- Carries a 3.8 kg wire feeder behind a robot's elbow, moving with the arm; reckon with three times its weight.
- Datum: the elbow's joint axis, x forward, y to the left, heights from the top of a machined shelf.
- The shelf ends at x = −82. It has four M6 threads at x = −50 and −70, y = −33 and −49.
- The feeder's foot spans x −284 to −132 and y −79 to −22. It has four M6 threads, 76 × 32 mm apart, centred on (−230, −50).
- The feeder is at welding voltage. It stands on a 4 mm insulating pad, which reaches 4 mm past the foot all round, and bushes of 8.7 mm diameter come up round its screws.
- A cover stands in front at x = 13. One of its screws, at y = −36 and 31 mm up, must stay reachable from behind.
- As the elbow turns, the arm below it passes at y = −87.
- 400 a year.

This is a cantilever: the feeder's middle hangs 148 mm behind the shelf's edge. Three times 3.8 kg is 112 N, or 16.6 N m there.

A flat 3 mm sheet would carry that but nod with every move. I bend up a rib along one long edge, 16 mm high over all, which makes the root about 17 times stiffer. With a rib on one edge only, the sheet also bends sideways, and that leaves a section modulus of about 170 mm³ there. The stress is 16,600 / 170 ≈ 98 MPa, easy for S355.

Laser cutting and two bends of 3 mm inside radius make the whole part. The near edge steps in at the shelf, and behind it stays 3 mm clear of the arm below. Holes of 6.6 mm take the shelf's screws, and 9 mm holes take the bushes. Two slots and a 7 mm hole lie between shelf and feeder.

The front end turns up as a tab. It would hide the cover's screw, so it has an 11 mm hole in line with it.

The part in FreeCAD (millimetres):

```python
"""Feeder bracket. Here z counts from the elbow's joint axis; the shelf's top is z = 77."""

import math
import FreeCAD as App
import Part
from FreeCAD import Vector

RISE = 170  # from the elbow's joint axis up to the middle of the cover's screw circle
CLEARANCE = {3: 3.4, 4: 4.5, 5: 5.5, 6: 6.6, 8: 9, 10: 11, 12: 13.5}


def point(axis, level, a=0, b=0):
    """A point at a level along an axis; a and b are the two other coordinates in the order x, y, z."""
    return Vector(*{"X": (level, a, b), "Y": (a, level, b), "Z": (a, b, level)}[axis])


def polar(r, angle, at=(0, 0)):
    return at[0] + r * math.cos(math.radians(angle)), at[1] + r * math.sin(math.radians(angle))


def corners(w, h, at=(0, 0)):
    return [(at[0] + i * w / 2, at[1] + j * h / 2) for i, j in ((1, 1), (-1, 1), (-1, -1), (1, -1))]


def outline(points, axis, level):
    """A face from square corners (a, b) or (a, b, radius), at a level along an axis."""
    spots = [point(axis, level, p[0], p[1]) for p in points]
    radii = [p[2] if len(p) > 2 else 0 for p in points]
    edges = []
    for k, (spot, radius) in enumerate(zip(spots, radii)):
        after = (k + 1) % len(spots)
        back = (spots[k - 1] - spot).normalize()
        ahead = (spots[after] - spot).normalize()
        if radius:
            middle = spot + (back + ahead) * (radius * (1 - math.sqrt(0.5)))
            edges.append(Part.Arc(spot + back * radius, middle, spot + ahead * radius).toShape())
        edges.append(Part.LineSegment(spot + ahead * radius, spots[after] - ahead * radii[after]).toShape())
    return Part.Face(Part.Wire(edges))


def oblong(a0, a1, b0, b1, radius=0):
    return [(a0, b0, radius), (a1, b0, radius), (a1, b1, radius), (a0, b1, radius)]


def slot(at, length, width):
    return oblong(at[0] - length / 2, at[0] + length / 2, at[1] - width / 2, at[1] + width / 2, width / 2 - 0.05)


def prism(axis, points, start, end):
    """An outline extruded along an axis from one level to another."""
    return outline(points, axis, start).extrude(point(axis, end - start))


ROLL = (0, RISE)
SHELF_TOP = 77
SHELF_REAR = -82
BRACKET_SPOTS = corners(20, 16, (-60, -41))
BELT_COVER_SPOTS = [*[polar(71.5, a, ROLL) for a in (60, 120, 180, 240, 300)], (152, RISE + 39), (152, RISE - 39)]
BRACKET_SHEET, BRACKET_RADIUS = 3, 3
BRACKET_TOP = SHELF_TOP + BRACKET_SHEET
BUSH_D = 9
FEEDER_SPOTS = corners(76, 32, (-230, -50))


def blank(rim, *cutouts):
    """The flat sheet with its holes: each is a list of corners, or (diameter, places)."""
    tools = []
    for cutout in cutouts:
        if isinstance(cutout, list):
            tools.append(prism("Z", cutout, SHELF_TOP, BRACKET_TOP))
        else:
            diameter, places = cutout
            tools += [Part.makeCylinder(diameter / 2, BRACKET_SHEET, Vector(x, y, SHELF_TOP)) for x, y in places]
    return prism("Z", rim, SHELF_TOP, BRACKET_TOP).cut(tools)


BRACKET_REAR, BRACKET_NEAR, BRACKET_STEP, BRACKET_FAR, BRACKET_FRONT = -290, -84, -58, -17, 0  # far and front: where the bends begin
BRACKET_RIB, BRACKET_TAB = (-200, -12, 10), (-58, -24, 56)  # from, to, height above the bend
BRACKET_PLAN = [(BRACKET_REAR, BRACKET_NEAR, 3), (SHELF_REAR, BRACKET_NEAR, 3), (SHELF_REAR, BRACKET_STEP, 2), (BRACKET_FRONT, BRACKET_STEP), (BRACKET_FRONT, BRACKET_TAB[1]), (BRACKET_RIB[1], BRACKET_TAB[1]),
                (BRACKET_RIB[1], BRACKET_FAR), (BRACKET_RIB[0], BRACKET_FAR), (BRACKET_RIB[0], BRACKET_FAR - 4), (BRACKET_REAR, BRACKET_FAR - 4, 3)]
BRACKET_CUTOUTS = [(CLEARANCE[6], BRACKET_SPOTS), (BUSH_D, FEEDER_SPOTS), slot((-122, -64), 14, 7), slot((-100, -48), 26, 7), (7, [(-122, -32)])]
BRACKET_KEY_HOLE = Part.makeCylinder(11 / 2, BRACKET_SHEET, Vector(BRACKET_FRONT + BRACKET_RADIUS, *BELT_COVER_SPOTS[3]), Vector(1, 0, 0))  # passes a screw of the belt cover


def bent_up(along, root, start, end, height):
    """A flange of the bracket that bends up at root, from start to end along its bend."""
    inner, outer, middle = BRACKET_RADIUS, BRACKET_RADIUS + BRACKET_SHEET, BRACKET_TOP + BRACKET_RADIUS
    return prism(along, [(root - 1, SHELF_TOP), (root + outer, SHELF_TOP, outer), (root + outer, middle + height), (root + inner, middle + height), (root + inner, BRACKET_TOP, inner), (root - 1, BRACKET_TOP)], start, end)


bracket = blank(BRACKET_PLAN, *BRACKET_CUTOUTS)
bracket = bracket.fuse(bent_up("X", BRACKET_FAR, *BRACKET_RIB))
bracket = bracket.fuse(bent_up("Y", BRACKET_FRONT, *BRACKET_TAB)).removeSplitter()
bracket = bracket.cut(BRACKET_KEY_HOLE)

result = bracket
Part.show(result)
```
